On top of a robot's elbow sits a valve tray of 2 mm stainless sheet. Four 6 mm air tubes leave the valves toward the rear, then swing up and back in a loop. They need something to lie along until they are at least 60 mm past the tray's rear edge, or they sag onto the arm.

Datum: the tray's rear left corner, on its top surface. The strip free for you runs forward from the rear edge for at least 70 mm. It reaches from the left edge 30 mm inward, where a module begins. Nothing stands behind the tray.

The tubes rub a little whenever the arm moves. Somebody will also lean on the thing during service: allow 100 N at its free end. Coolant mist is normal. 60 a year.

Moving tubes want a support without edges, so this is a plain round bar, sawn to length and tumbled to take the burr off. It is stainless 304 like the tray, so it can be welded straight to it and needs no coating against the coolant.

At 140 mm long, half of it lies on the tray for the weld and 70 mm stands out behind, which covers the 60 mm asked for. The diameter is 12 mm. A 100 N push at the free end gives 7 N m at the tray's edge, and 7,000 / 170 mm³ = 41 MPa. A 6 mm bar would see about 330 MPa and stay bent.

There are no holes or flats.

CAD program (CadQuery, mm):

```python
"""Hose rail, drawn upright. On the tray its z points forward: z = 0 is the middle of its free end, 70 behind the tray's rear edge,
and its axis lies 9 in from the tray's left edge and 6 above its top."""

import cadquery as cq

HOSE_RAIL = (12, 140)

result = cq.Workplane("XY").circle(HOSE_RAIL[0] / 2).extrude(HOSE_RAIL[1])
```
